At each end of a pneumatic slide a ball rail stops just short of the body's end face. A cover is needed there to close off the rail's end and finish the corner beside the metal end cover.

- Datum: the body's end face, the rail's centre line, and the base.
- The rail is 15 mm wide; its top is at 29.5 mm.
- One M4 thread in the body, on the centre line at 4.7 mm height, takes an M4 x 30 cap screw with at least 9 mm in the thread.
- Below the rail a T-slot opens in the end face. Its lowest part is 3.7 mm wide, from 12 to 14 mm height; above that it is 6.4 mm wide up to 17.5. A nut strip ends 2.5 mm inside.
- The metal end cover beside it is 25 mm long and 33.5 high, with its flank 16.5 mm from the centre line. Match it.
- No load but the screw's; 5 to 60 °C.
- Yearly need: 6,000.

With one screw near the base, the cover could swing. A 3.4 mm peg on the inner face enters the T-slot, its lower half in the narrow part with 0.15 mm a side, and stops that. It is 2 mm long, short of the nut strip.

The cover carries no machine load and 6,000 a year pay for a mould, so it is injection moulded in PBT-GF30. It is 25 x 32.7 x 33.5 mm, which leaves 0.15 mm to the metal cover. It is cored from below to 2.2 mm walls with 0.6° of draft; the outer flanks have 0.5°.

The screw would crush a hollow box, so two 1.1 mm ribs run beside it from the inner wall to the head's seat. The counterbore is 4.4 mm deep, which leaves 9.4 mm of screw for the body, and opens to the base, where only 0.9 mm of wall would be left. One slide forms it and the seven slots in the outer face. The peg stands across the mould's draw, so a second slide forms it and the inner face.

The model, in build123d:

```python
"""Guide cover."""

import math
from build123d import *

RAIL_Z = 19.5
NUT_SLOT = [(3.7, 2), (6.4, 5.5), (3.7, 7.5)]  # under the rail
LOW_SCREW_Z = 4.7
M4_CLEAR = 4.5
M4_SINK_D = 7.4
M4_SINK = 4.4
HEAD_L, HEAD_H = 25, 33.5
GUIDE_W, GUIDE_WALL, GUIDE_DRAFT = 32.7, 2.2, 0.5
GUIDE_RIB_Y, GUIDE_RIB_T = 3.2, 1.1
VENTS, VENT_W, VENT_H, VENT_PITCH, VENT_Z = 7, 16, 1.4, 3.2, 20.4
PEG_D, PEG_L, PEG_Z = 3.4, 2, RAIL_Z - NUT_SLOT[1][1]  # sits in the nut slot
SIDES = (-1, 1)
ON_FLOOR = (Align.CENTER, Align.CENTER, Align.MIN)


def outline(points, plane=Plane.XY, radius=0):
    """A closed sketch through (u, v) or (u, v, corner radius)."""
    with BuildSketch() as sketch:
        with BuildLine():
            Polyline([p[:2] for p in points], close=True)
        make_face()
        for u, v, r in [(*p, radius)[:3] for p in points]:
            if r:
                fillet(sketch.vertices().sort_by_distance((u, v, 0))[0], r)
    face = sketch.face()
    return plane * (face if face.normal_at().Z > 0 else -face)


def both_sides(half):
    """The points of a half outline, followed by their mirror images."""
    return half + [(-p[0], *p[1:]) for p in reversed(half) if p[0]]


def guide_cover_cells(z):
    """The outlines at height z of the three cells that are cored from below; the ribs between them carry the screw's load"""
    lean = z * math.tan(math.radians(GUIDE_DRAFT + 0.1))
    inner, outer, seat = GUIDE_WALL + lean, HEAD_L - GUIDE_WALL - lean, HEAD_L - M4_SINK - 2 - lean
    middle, rib = GUIDE_RIB_Y - GUIDE_RIB_T / 2 - lean, GUIDE_RIB_Y + GUIDE_RIB_T / 2 + lean
    clear, wide = M4_SINK_D / 2 + 1.8 + lean, GUIDE_W / 2 - GUIDE_WALL - lean
    cell = [(inner, rib), (seat, rib), (seat + clear - rib, clear), (outer, clear), (outer, wide), (inner, wide)]
    cells = [[(x, side * y) for x, y in cell] for side in SIDES] + [[(inner, -middle), (seat, -middle), (seat, middle), (inner, middle)]]
    return [outline(points, Plane.XY.offset(z), 0.8) for points in cells]


def guide_cover_room():
    with BuildPart() as room:
        for sections in zip(guide_cover_cells(0), guide_cover_cells(HEAD_H - GUIDE_WALL)):
            loft(sections, ruled=True)
        fillet(room.edges().group_by(Axis.Z)[-1], 0.6)
    return room.part


def guide_cover_openings():
    """Slots, counterbore and screw hole, all drawn out toward +x."""
    face = Plane((HEAD_L, 0, 0), (0, -1, 0), (-1, 0, 0))
    with BuildPart() as openings:
        with BuildSketch(face):
            with Locations((0, VENT_Z)), GridLocations(1, VENT_PITCH, 1, VENTS):
                Rectangle(VENT_W, VENT_H)
        extrude(amount=M4_SINK, taper=1)
        with BuildSketch(face):
            SlotCenterToCenter(2 * LOW_SCREW_Z, M4_SINK_D + 0.2, rotation=90)
        extrude(amount=M4_SINK, taper=1)
        with Locations(face * Pos(0, LOW_SCREW_Z)):
            Cone(M4_CLEAR / 2 + 0.15, M4_CLEAR / 2 - 0.1, HEAD_L, align=ON_FLOOR)
        split(bisect_by=Plane.XY)
    return openings.part


lean = HEAD_H * math.tan(math.radians(GUIDE_DRAFT))
with BuildPart() as cover:
    extrude(outline(both_sides([(GUIDE_W / 2, 0), (GUIDE_W / 2 - lean, HEAD_H, 0.4)]), Plane.YZ), HEAD_L)
    add(guide_cover_room(), mode=Mode.SUBTRACT)
    add(guide_cover_openings(), mode=Mode.SUBTRACT)
    with Locations(Plane((0, 0, PEG_Z), z_dir=(-1, 0, 0))):
        Cone(PEG_D / 2, PEG_D / 2 - 0.2, PEG_L, align=ON_FLOOR)

result = cover.part
```
